A small belt motor sits on a plate that swings on one screw. We need a way to push the plate's free ear, set the belt's tension, and lock it, all from one side in a narrow housing.

Datum: the axis of an M4 thread in the housing.
- The ear's straight edge lies 8 mm from that axis in mid-travel. Its straight part runs from level with the axis to 10 mm along.
- Travel wanted: at least 2 mm each way.
- Push: about 41 N on the edge, set by torque with a 3 mm hexagon tool.
- The M4 screw, head 7 mm across, locks the setting. The tool must reach past the head.
- The plate is 4 mm thick and rests on the same plane as this part.
- Room cleared round the thread: 22 mm across.
- One per machine, 400 machines a year.

An eccentric disc does both jobs: it pushes as it turns, and its own screw clamps it. The disc is 16 mm across with its 4.3 mm hole 2.5 mm off centre, so it moves the edge 2.5 mm each way. Its farthest point is 10.5 mm from the screw, inside the 11 mm radius that is cleared for it.

At mid-travel the push needs 41 × 2.5 = 0.10 N m, plus friction. I expect about 0.16 N m at the tool, to be checked on a belt.

The hexagon is 3.1 mm across flats and lies 6.5 mm from the screw. It clears the 3.5 mm radius of the head and leaves over 2 mm of steel to the disc's edge. At 2.5 mm thick the disc bears fully on the 4 mm plate. Everything is a flat outline, so it is laser-cut from C45, tumbled and blackened, with no machining.

CAD program (FreeCAD, mm):

```python
"""J4 tension cam. It turns on its screw, at the origin, which then clamps it; it is drawn in the middle of its throw."""

import math

import FreeCAD as App
import Part
from FreeCAD import Vector

PIVOT = 4.3
CAM_D = 16
CAM_THICK = 2.5
CAM_THROW = 2.5
CAM_KEY = 3

cam = Part.makeCylinder(CAM_D / 2, CAM_THICK, Vector(0, -CAM_THROW, 0))
pivot = Part.makeCylinder(PIVOT / 2, CAM_THICK)

key_y = -CAM_THROW - CAM_D / 4
key_r = (CAM_KEY / 2 + 0.05) / math.cos(math.pi / 6)
corners = [
    Vector(key_r * math.cos(i * math.pi / 3), key_y + key_r * math.sin(i * math.pi / 3), 0)
    for i in range(6)
]
key = Part.Face(Part.makePolygon(corners + corners[:1])).extrude(Vector(0, 0, CAM_THICK))

result = cam.cut(pivot).cut(key)
Part.show(result)
```
